We need an anchor for the 15 mm strap that holds a battery on a quadcopter's deck. One stands on each side of the battery, so 20,000 a year.

Datum: deck centre, on its top face; x points outward, z up. The deck offers two tapped M2 holes at (16.8, ±7.2). Between them, at (18, 0), lies a flush countersunk screw whose 1.3 mm hexagon socket a key must reach with the anchor in place. The battery rests 2 mm above the deck and reaches out to x = 14. A rubber pad under it ends at x = 13.8. Further out, a screw head 3.5 mm across stands at (25.2, 0).

The strap rises along the battery's side and pulls up with 60 N when drawn tight. It must not be cut by an edge. The craft lands hard and flies outdoors.

At 20,000 a year a die casting suits this small walled shape. I take A380, then drill, tumble and paint it; tumbling takes off the edges that would cut the strap.

The floor is 1.5 mm thick and 23.2 mm long. An outer wall 9.2 mm high has a 16 x 3.4 mm slot, which gives the strap 0.5 mm at each edge. The slot flares outward by 4° so that a slide can form it. Two cheeks tie wall to floor and slope down toward the battery, which clears them.

A 3.8 x 7 mm window lets the key reach the deck's screw. It also weakens the floor: beside window and screw holes 11.5 mm of width is left. There 60 N at a lever of 4.3 mm gives 258 / 4.3 = 60 MPa, even without counting the cheeks' height. A380 yields at roughly 160 MPa.

The part in CadQuery (millimetres):

```python
"""Strap bracket."""

import math
import cadquery as cq

STACK_PITCH = 25.5  # the standard square of flight boards and video units, here turned 45 degrees
STACK_R = STACK_PITCH * math.cos(math.radians(45))
M2_CLEAR = 2.2
BRACKET_X, BRACKET_L, BRACKET_H, BRACKET_WALL, BRACKET_FLOOR = (14.2, 22.1), 23.2, 9.2, 2, 1.5
BRACKET_SCREW, BRACKET_WINDOW = (16.8, 7.2), (3.8, 7)
STRAP_SLOT, STRAP_Z = (16, 3.4), 4.5  # for a 15 mm strap

BRACKET_AT = [(BRACKET_SCREW[0], s * BRACKET_SCREW[1]) for s in (-1, 1)]


def rounded_rect(width, height, radius):
    return cq.Sketch().rect(width, height).vertices().fillet(radius)


def strap_slot(depth):
    """The strap's way through a bracket's wall, from outside; it flares outward."""
    return (
        cq.Workplane("YZ", origin=(BRACKET_X[1] - BRACKET_WALL - 0.4, 0, STRAP_Z))
        .placeSketch(rounded_rect(*STRAP_SLOT, 0.9))
        .extrude(depth, taper=-4)
    )


def make_strap_bracket():
    inner, outer = BRACKET_X
    bracket = (
        cq.Workplane("XY", origin=((inner + outer) / 2, 0, 0))
        .placeSketch(rounded_rect(outer - inner, BRACKET_L, 0.8))
        .extrude(BRACKET_H, taper=1.7)
    )
    # the cheeks slope down to the pad
    slope = (
        cq.Workplane("XZ")
        .polyline([
            (inner - 1, BRACKET_FLOOR + 0.6),
            (inner + 1, BRACKET_FLOOR + 0.6),
            (outer - BRACKET_WALL - 0.3, BRACKET_H + 0.2),
            (inner - 1, BRACKET_H + 0.2),
        ])
        .close()
        .extrude(BRACKET_L, both=True)
    )
    bracket = (
        bracket.cut(slope)
        .edges()
        .filter(
            lambda e: e.positionAt(0.5).z > BRACKET_H / 2
            and abs(e.tangentAt(0.5).z) < 0.95
            and (abs(e.positionAt(0.5).y) > 1 or e.positionAt(0.5).x > outer - 1)
        )
        .chamfer(0.4)
    )
    pocket = (
        cq.Workplane("XY", origin=(outer - BRACKET_WALL - 0.3 - 12 / 2, 0, BRACKET_FLOOR))
        .placeSketch(rounded_rect(12, BRACKET_L - 2 * BRACKET_WALL - 0.4, 0.9))
        .extrude(BRACKET_H, taper=-3)
    )
    # over the stack's screw
    window = (
        cq.Workplane("XY", origin=(STACK_R - 0.5, 0, 0))
        .placeSketch(rounded_rect(*BRACKET_WINDOW, 0.9))
        .extrude(BRACKET_FLOOR, taper=-5)
    )
    screws = cq.Workplane("XY").pushPoints(BRACKET_AT).circle(M2_CLEAR / 2).extrude(BRACKET_FLOOR)
    return bracket.cut(pocket).cut(window).cut(strap_slot(4)).cut(screws)


result = make_strap_bracket()
```
